- Four of these hold a robot's white ASA tail cover to the cargo bin in front of it; 800 a year.
- Datum: the bin's rear face, at the screw's axis. A 3 mm shim lies on that face, and the part meets the shim.
- The cover's inner face is 57.5 mm from the datum. It is straight upward and curves sideways at a radius of 1,997 mm. The screw sits 100 mm off the curve's middle, so the face leans 2.9° there.
- No screw may show outside.
- An M4 screw comes from inside the bin and reaches 9 mm past the shim.
- Load: about 100 N sideways at the shim when the robot drops off a kerb.
- Outdoors, -20 to 40 °C.

With no screw allowed outside, the block is bonded to the cover and takes its screw from the bin's side. It is ASA like the cover, so the two expand alike and one adhesive suits both.

The 40 × 40 mm foot follows the 1,997 mm curve, less 0.1 mm for the glue, so the film is even although the face leans. At 800 a year a mould pays, and its parting follows that curve.

A solid pillar 54 mm tall would sink and warp. This one is a hollow boss with four ribs on a 2.5 mm foot. The ribs grow from 1.4 mm where they run out to 2.3 mm at the root, which is also their draft. The load bends the root with roughly 100 × 54 / 500 = 11 MPa. Ribs and boss have 1.1 mm fillets there.

An M4 nut drops through the hollow into a hexagon under a 3 mm roof, within the screw's reach. The hexagon leaves it 0.2 to 0.3 mm of play and doesn't hold it: the screw would push it back down the hollow, which the cover closes. So the nut is glued in by its flats with two-part epoxy before the block is bonded to the cover. A waxed screw through the roof draws it home and keeps its thread clean while the glue sets, and is then taken out.

The part in FreeCAD (millimetres):

```python
"""Tail block: a ribbed boss whose foot follows the tail cover.

z runs along the screw's axis from the cover toward the bin: the block meets the shim at z = 56,
and the bin's rear face is z = 59. +x points to the middle of the tail.
"""

import math
import FreeCAD as App
import Part
from FreeCAD import Vector

WALL = 3
TAIL_R = 2000
TAIL_X = 450
CLEAR = {3: 3.4, 4: 4.5, 5: 5.5, 6: 6.6, 8: 9}
BIN_X1 = 387
TAIL_BLOCK_Y = 100
NUT_AF, NUT_H, NUT_ROOF = 7, 3.2, 3  # M4 nuts, glued by their flats into the blocks of the covers
SHIM_T = 3  # peeled at assembly, or doubled, until the covers' seams are even: it takes up the moulding's tolerance


def tan(degrees):
    return math.tan(math.radians(degrees))


def rectangle(length, width, z):
    x, y = length / 2, width / 2
    return Part.makePolygon([Vector(-x, -y, z), Vector(x, -y, z), Vector(x, y, z), Vector(-x, y, z), Vector(-x, -y, z)])


def rounded_square(size, radius, z):
    c = size / 2 - radius
    arcs = []
    for i, (x, y) in enumerate([(c, c), (-c, c), (-c, -c), (c, -c)]):
        circle = Part.Circle(Vector(x, y, z), Vector(0, 0, 1), radius)
        arcs.append(Part.ArcOfCircle(circle, i * math.pi / 2, (i + 1) * math.pi / 2))
    edges = []
    for i, arc in enumerate(arcs):
        edges.append(arc.toShape())
        edges.append(Part.LineSegment(arc.EndPoint, arcs[(i + 1) % 4].StartPoint).toShape())
    return Part.Wire(edges)


def hexagon(apothem, z):
    r = apothem / math.cos(math.pi / 6)
    points = [Vector(r * math.cos(i * math.pi / 3), r * math.sin(i * math.pi / 3), z) for i in range(6)]
    return Part.makePolygon(points + points[:1])


def block_form(height):
    """A ribbed boss for a nut."""
    width = 1.1 + height * tan(1.3)
    top = height - 3
    draft = 2 * top * tan(0.65)
    rib = Part.makeLoft([rectangle(40, width, 0), rectangle(40 - draft, width - draft, top)], True, True)
    ribs = rib.fuse(rib.rotated(Vector(0, 0, 0), Vector(0, 0, 1), 90))
    # the cone's seam lies between the ribs
    ribs = ribs.common(Part.makeCone(18, 4, top).rotated(Vector(0, 0, 0), Vector(0, 0, 1), 45))
    return ribs.fuse(Part.makeCone(6 + height * tan(1.5), 6, height))


def block_foot(foot):
    """The boss's plate, of that thickness."""
    draft = foot * tan(2)
    return Part.makeLoft([rounded_square(40, 6, 0), rounded_square(40 - 2 * draft, 6 - draft, foot)], True, True)


def block_hollow(height):
    """The boss's hollow: the nut drops through it into a hexagon under the screw's hole."""
    seat = height - NUT_ROOF
    shaft = Part.makeCone(4.3 + (seat - NUT_H) * tan(1), 4.3, seat - NUT_H)
    apothem = NUT_AF / 2 + 0.15
    nut = Part.makeLoft([hexagon(apothem, seat - NUT_H), hexagon(apothem - NUT_H * tan(1), seat)], True, True)
    hole = Part.makeCone(CLEAR[4] / 2 + NUT_ROOF * tan(1), CLEAR[4] / 2, NUT_ROOF, Vector(0, 0, seat))
    return shaft.fuse(nut).fuse(hole)


TAIL_BLOCK_H, TAIL_BLOCK_FILLET = 56, 1.1
TAIL_BLOCK_X = BIN_X1 + SHIM_T + TAIL_BLOCK_H


def inside_tail(inset):
    """The tail's inner curve as the tail block sees it."""
    start = Vector(TAIL_BLOCK_Y, -60, TAIL_BLOCK_X - TAIL_X + TAIL_R)
    return Part.makeCylinder(TAIL_R - WALL - 0.1 - inset, 120, start, Vector(0, 1, 0))


block = block_foot(10).cut(inside_tail(2.5))
block = block.fuse(block_form(TAIL_BLOCK_H))
block = block.common(inside_tail(0)).removeSplitter()

foot_top = next(face for face in block.Faces if len(face.Wires) > 1)
roots = min(foot_top.Wires, key=lambda wire: wire.BoundBox.DiagonalLength).Edges  # of ribs and boss, on the foot
beside_boss = [
    e for e in block.Edges
    if e.BoundBox.ZLength > 30 and math.hypot(e.CenterOfMass.x, e.CenterOfMass.y) < 8
]
block = block.makeFillet(TAIL_BLOCK_FILLET, roots + beside_boss)
block = block.cut(block_hollow(TAIL_BLOCK_H))

result = block
Part.show(result)
```
